A bar across the top of a robotic mower stops it when struck by hand, anywhere along its length, and frees a lid behind it. Datum: ground under the rear axle's middle, y rearward, z up, mm.

- It fills the gap between two lids, y=-128 to -80, x=±96 in front to ±100 behind. The lids' tops lie near z=277 in the middle and 267 at the ends. It must be easy to find.
- Guides at (±42,-104): slots 8.6×8.4 at z=263, widening to 10.8×8.8 at z=245, where a screwed plate will keep the bar in.
- Return springs, Ø19, stand round the guides; their upper ends sit at z=271.
- Switch: plunger top at (0,-104,273.5), trips after 1 mm.
- Lid latch: press down an arm whose top is at (0,-85,266.8).
- Stroke 5 mm, ending on a floor at z=256. Blows of 100 N.
- Full sun and rain. 15,000 a year.

ASA keeps its red in sunlight, and injection moulding forms the bar with all its fingers below. The wall is 2.5 mm thick, except in the front slope of the raised middle, where it tapers from about 3 mm at the top to about 1.3 mm at the lower edge. The middle 124 mm rises up to 12.5 mm over the cover's line, so a hand finds it without looking.

Two posts, 7.4 mm across at their tips, run in the guides and take the keeper's screws. Crossed ribs round them seat the springs at z = 271. A crossed pad ends 0.5 mm above the plunger, so the switch trips after 1.5 mm. A finger rests on the latch arm.

One rib on each side, from x = 12 to 26 mm, ends at z = 261. Both stand 5 mm above the floor and land on it at the end of the stroke. They take the blow, not the switch.

Pressed at one end, the bar tips about the far post, at 42 mm. The near rib lands at 26 mm, and the centre has then moved 5 × 42 / 68 = 3.1 mm, twice what the switch needs. Rib roots are rounded 0.8 mm.

The model, in FreeCAD:

```python
"""Stop button."""

import math

import FreeCAD as App
import Part
from FreeCAD import Vector

THIN = 2.5
RIB_DRAFT = 0.6
THIN_ROOT_R = 1.2
RIB_ROOT_R = 0.8
SIDES = (1, -1)
BIG = (4.2, 3.4, 4.6, 8.6)
PLAN = [(0, -483), (110, -471), (205, -433), (256, -365), (274, -245), (275, -95), (270, 40), (251, 121), (195, 143), (110, 149), (0, 152)]
JOINT_Z = [(-450, 144), (-300, 150), (-80, 155), (140, 157)]
JOINT_IN = [(-485, 36), (-365, 26), (-150, 12), (155, 17)]
LEDGE = 1  # the cover's rim lies so far inside the edge of the body below it
SPINE_Z = [(-460, 150), (-380, 195), (-290, 237), (-180, 266), (-70, 278), (20, 275), (90, 252), (150, 216)]
CROWN = 11.5  # the spine falls so far at 100 from the middle
EDGE_SLOPE = (1.1, 3.5)  # rise of the rolled edge for each mm inward, at nose and tail
EDGE_FULL = 4.5
COVER_MIDDLE = -140
HATCH = [(0, -363), (42, -345), (68, -291), (86, -215), (96, -127), (105, 0), (110, 93)]
HATCH_GAP = 0.8
STOP_FRONT, STOP_REAR = -128, -80
LID_PROUD = 2
LATCH_AT = (-66.5, 261)
LATCH_ARM = (18.5, 3.3, 2.5)
STOP_HUMP = [(STOP_FRONT + 0.4, 3), (-121, 12.5), (-106, 11), (STOP_REAR - 0.4, 3)]  # y, height over the spine
STOP_HUMP_W = 62
STOP_Y, STOP_POST_X, STOP_TRAVEL = -104, 42, 5
TRAY_BRIDGE_Z = 256
TRAY_SLEEVE_Z = 245
STOP_SPRING_Z = 271
PLUNGER_TOP = 17.5
STOP_SWITCH = (0, STOP_Y, TRAY_BRIDGE_Z)
STOP_GAP = 0.5


def lean(height, draft):
    return abs(height) * math.tan(math.radians(draft))


def polar(radius, angle):
    return radius * math.cos(math.radians(angle)), radius * math.sin(math.radians(angle))


def curve(rows):
    """The natural spline through rows of (place, size), as a function."""
    t, v = zip(*rows)
    h = [b - a for a, b in zip(t, t[1:])]
    bend = [0.0] * len(t)
    for _ in range(30):
        for i in range(1, len(t) - 1):
            bend[i] = (6 * ((v[i + 1] - v[i]) / h[i] - (v[i] - v[i - 1]) / h[i - 1]) - h[i - 1] * bend[i - 1] - h[i] * bend[i + 1]) / (2 * (h[i - 1] + h[i]))

    def size(at):
        i = min(max(sum(place <= at for place in t) - 1, 0), len(h) - 1)
        a, b = (t[i + 1] - at) / h[i], (at - t[i]) / h[i]
        return a * v[i] + b * v[i + 1] + ((a**3 - a) * bend[i] + (b**3 - b) * bend[i + 1]) * h[i] ** 2 / 6

    return size


def eased(t):
    t = min(max(t, 0), 1)
    return t * t * (3 - 2 * t)


def rib(a, b, root, tip, thickness):
    """A drafted rib from a to b in plan, so thick at z = root."""
    a, b = Vector(a[0], a[1], 0), Vector(b[0], b[1], 0)
    way = (b - a).normalize()
    side = Vector(-way.y, way.x, 0)
    sections = []
    for z, inset in ((root, 0), (tip, lean(tip - root, RIB_DRAFT))):
        along, across, up = way * inset, side * (thickness / 2 - inset), Vector(0, 0, z)
        corners = [a + along - across + up, b - along - across + up, b - along + across + up, a + along + across + up]
        sections.append(Part.makePolygon(corners + corners[:1]))
    return Part.makeLoft(sections, True, True)


def post(d, tip, root, draft=RIB_DRAFT):
    """A drafted round post, d across at z = tip."""
    return Part.makeCone(d / 2, d / 2 + lean(root - tip, draft), root - tip, Vector(0, 0, tip))


def bore(d, mouth, floor, lead=0.4, draft=0):
    """A round hole upward with a lead-in, d across at z = mouth."""
    entry = Part.makeCone(d / 2 + lead, d / 2, lead, Vector(0, 0, mouth))
    hole = Part.makeCone(d / 2, d / 2 - lean(floor - mouth, draft), floor - mouth - lead, Vector(0, 0, mouth + lead))
    return entry.fuse(hole)


def pilot(screw, mouth, floor):
    return bore(screw[1] + 0.1, mouth, floor, draft=RIB_DRAFT)


def roots(piece, *parts):
    """The edges along which these parts meet in the piece."""
    edges = []
    for edge in piece.Edges:
        middle = Part.Vertex(edge.valueAt((edge.FirstParameter + edge.LastParameter) / 2))
        if all(middle.distToShape(part)[0] < 0.01 for part in parts):
            edges.append(edge)
    return edges


joint_z, joint_in, spine_z = map(curve, (JOINT_Z, JOINT_IN, SPINE_Z))
hatch_x = curve([(y, x) for x, y in HATCH[2:]])


def rolled(height, joint, inward):
    """The cover's height so far inward of its rim, where the top rolls down into the joint."""
    slope = EDGE_SLOPE[0] + (EDGE_SLOPE[1] - EDGE_SLOPE[0]) * eased((joint + 400) / 380)
    rise, full = slope * inward, max(height - joint_z(joint), 8)
    return joint_z(joint) + rise / (1 + (max(rise, 0) / full) ** EDGE_FULL) ** (1 / EDGE_FULL)


def hatch_z(x, y):
    """The cover's height where the hatches lie in it."""
    end = PLAN[0][1] if y < COVER_MIDDLE else PLAN[-1][1]
    rim = end - math.copysign(joint_in(end) + LEDGE, end)
    return rolled(spine_z(y), rim, abs(rim - y)) - CROWN * (x / 100) ** 2


def spline(points, **options):
    bspline = Part.BSplineCurve()
    bspline.interpolate(Points=points, **options)
    return bspline.toShape()


def crown_arc(half, y, rise):
    return spline([Vector(x * half, y, hatch_z(x * half, y) + rise) for x in (1, 0.5, 0, -0.5, -1)], Parameters=[0.0, 1.0, 2.0, 3.0, 4.0])


def closed(*parts):
    """A wire through these edges and points, with straight lines between them."""
    ends = [(p.valueAt(p.FirstParameter), p.valueAt(p.LastParameter)) if isinstance(p, Part.Edge) else (p, p) for p in parts]
    edges = []
    for k, part in enumerate(parts):
        if isinstance(part, Part.Edge):
            edges.append(part)
        edges.append(Part.LineSegment(ends[k][1], ends[(k + 1) % len(parts)][0]).toShape())
    return Part.Wire(edges)


def panel_lid_x(y):
    return hatch_x(y) - HATCH_GAP


def cross_pad(tip, root, reach=6):
    """Two crossed ribs, whose end presses a plunger."""
    return rib((-reach, 0), (reach, 0), root, tip, 2.2).fuse(rib((0, -reach), (0, reach), root, tip, 2.2)).removeSplitter()


def stop_body(wall=0):
    """The stop bar with its raised middle, or the room so far under it."""
    sections = []
    for k, (y, rise) in enumerate(STOP_HUMP):
        y += wall * (-0.2, 0.7, 0, 0.2)[k]
        w, hump, base = panel_lid_x(y) + wall, STOP_HUMP_W - 0.6 * wall, LID_PROUD + 0.5 - wall
        sides = [[Vector(s * x, y, hatch_z(x, y) + base) for x in (w, (w + hump) / 2, hump)] for s in SIDES]
        top = crown_arc(hump - 0.45 * rise, y, rise - wall * (1.1 if k in (1, 2) else 1))
        sections.append(closed(spline(sides[0]), top, spline(sides[1][::-1]), Vector(-w - 0.5, y, 215 - wall), Vector(w + 0.5, y, 215 - wall)))
    return Part.makeLoft(sections, True, True)


# guide posts, spring seats, ribs that end the stroke, a pad for the switch and a finger for the latch
guide = post(7.4, TRAY_SLEEVE_Z, 290, 0.5)
guide = guide.multiFuse([rib(polar(3, a), polar(10, a), 290, STOP_SPRING_Z, 1.8) for a in range(0, 360, 90)])
guide = guide.cut(pilot(BIG, TRAY_SLEEVE_Z, 278)).removeSplitter()
pieces = [guide.translated(Vector(s * STOP_POST_X, STOP_Y, 0)) for s in SIDES]
pieces.append(cross_pad(STOP_SWITCH[2] + PLUNGER_TOP + STOP_GAP, 290).translated(Vector(0, STOP_Y, 0)))
pieces += [rib((s * 12, STOP_Y), (s * 26, STOP_Y), 290, TRAY_BRIDGE_Z + STOP_TRAVEL, 2.2) for s in SIDES]
ahead, up, radius = LATCH_ARM
pieces.append(rib((0, LATCH_AT[0] - ahead - 5), (0, LATCH_AT[0] - ahead + 2.5), 290, LATCH_AT[1] + up + radius, 2.6))
core = stop_body(THIN / 2)
posts = Part.makeCompound([solid for piece in pieces for solid in piece.common(core).Solids])

room = stop_body(THIN)
top_edges = [e for e in room.Edges if all(abs(v.X) < STOP_HUMP_W - THIN for v in e.Vertexes)]
lengthwise = [e for e in top_edges if e.BoundBox.YLength > 1]
ridge_y = STOP_HUMP[1][0] + 0.7 * THIN
ridge = [e for e in top_edges if abs(e.CenterOfMass.y - ridge_y) < 0.01]
room = room.makeFillet(THIN_ROOT_R, ridge + lengthwise)

shell = stop_body().cut(room).removeSplitter()
button = shell.multiFuse(posts.Solids).removeSplitter()
button = button.makeFillet(RIB_ROOT_R, roots(button, shell, posts))

result = button
Part.show(result)
```
